- Purpose: drive a cradle up a fixed 8.3 mm steel wire rope by grip alone. The rope passes through and is not stored.
- Rope: its centre runs 85 from the axis and wraps 260°. The pull is 5 kN. Grease may lower friction to 0.1.
- A sprung roller with a rib 6 wide presses the rope inward with 1.8 kN, 12° before its exit.
- A fixed finger, 4.8 wide, reaches in to 73 from the axis at mid-width and lifts the rope out.
- Shaft: 40 across, with two opposite keys 12 wide that stand 3 above it. Bearing inner rings touch the sheave at 20 either side of its middle; contact must stay within 46 diameter.
- Room: the hoist's side plates stand 20 either side of the sheave's middle. Between them, other parts begin 91 from the axis.
- Yearly need: 60.

Grip decides the groove. In a plain round groove at 0.1 friction, the roller gives 0.18 kN and the wrap multiplies it by 1.54: under 0.3 kN, so the rope would slip. A 20° V wedges the rope. The roller then gives 0.1 × 1.8/sin 10° = 1.0 kN, the 248° of wrap before it multiplies that by 12, and about 12 kN can be held against 5.

Below the V, from 156 to 144 diameter, a parallel undercut 6 wide gives the lifting finger 0.6 each side and 1 underneath.

The rim is 180 across and 30 wide. Collars of 45 reach out to the bearings. The two keyways are broached right through and cut the collars open, which still leaves them enough face to locate the rings.

I turn it from 42CrMo4, induction harden the groove against rope wear, and grind the bore.

CAD program (OpenSCAD, mm):

```openscad
// Sheave.

$fn = 360;

LEAD_IN = 0.5;
ROPE = 8.3;
SHEAVE_D = 170;
SHEAVE_RIM = 180;
SHEAVE_W = 30;
SHEAVE_BORE = 40;
SHEAVE_COLLAR = 45;
GROOVE_ANGLE = 20;
GROOVE_FLOOR = 156;
UNDERCUT_D = 144;
HOIST_GAP = 40;
SHEAVE_KEY = [12, 8, 5];
eps = 0.01;

function keyway_top(key, bore) = bore / 2 + key[1] - key[2] + 0.3;

module two_keyways(key, bore) {
    cube([2 * keyway_top(key, bore), key[0], 400], center = true);
}

// Half the width of the sheave's V.
function groove_half(diameter) =
    ROPE / 2 / cos(GROOVE_ANGLE / 2) + (diameter - SHEAVE_D) / 2 * tan(GROOVE_ANGLE / 2);

r = SHEAVE_RIM / 2;
hub = SHEAVE_COLLAR / 2;
half = SHEAVE_W / 2;
side = HOIST_GAP / 2;

// A half section (radius, z).
module body_profile() {
    polygon([
        [SHEAVE_BORE / 2, -side], [hub, -side], [hub, -half],
        [r - 1, -half], [r, 1 - half], [r, half - 1], [r - 1, half],
        [hub, half], [hub, side],
        [SHEAVE_BORE / 2 + LEAD_IN, side], [SHEAVE_BORE / 2, side - LEAD_IN]
    ]);
}

// the rope wedges in this V; the peeler runs in the undercut below it
module groove_profile() {
    flank = [
        [UNDERCUT_D / 2, groove_half(GROOVE_FLOOR)],
        for (d = [GROOVE_FLOOR, SHEAVE_RIM + 2 * eps]) [d / 2, groove_half(d)]
    ];
    polygon([
        for (p = flank) [p[0], -p[1]],
        for (i = [len(flank) - 1 : -1 : 0]) flank[i]
    ]);
}

module sheave() {
    difference() {
        rotate_extrude()
            difference() {
                body_profile();
                groove_profile();
            }
        two_keyways(SHEAVE_KEY, SHEAVE_BORE);
    }
}

sheave();
```
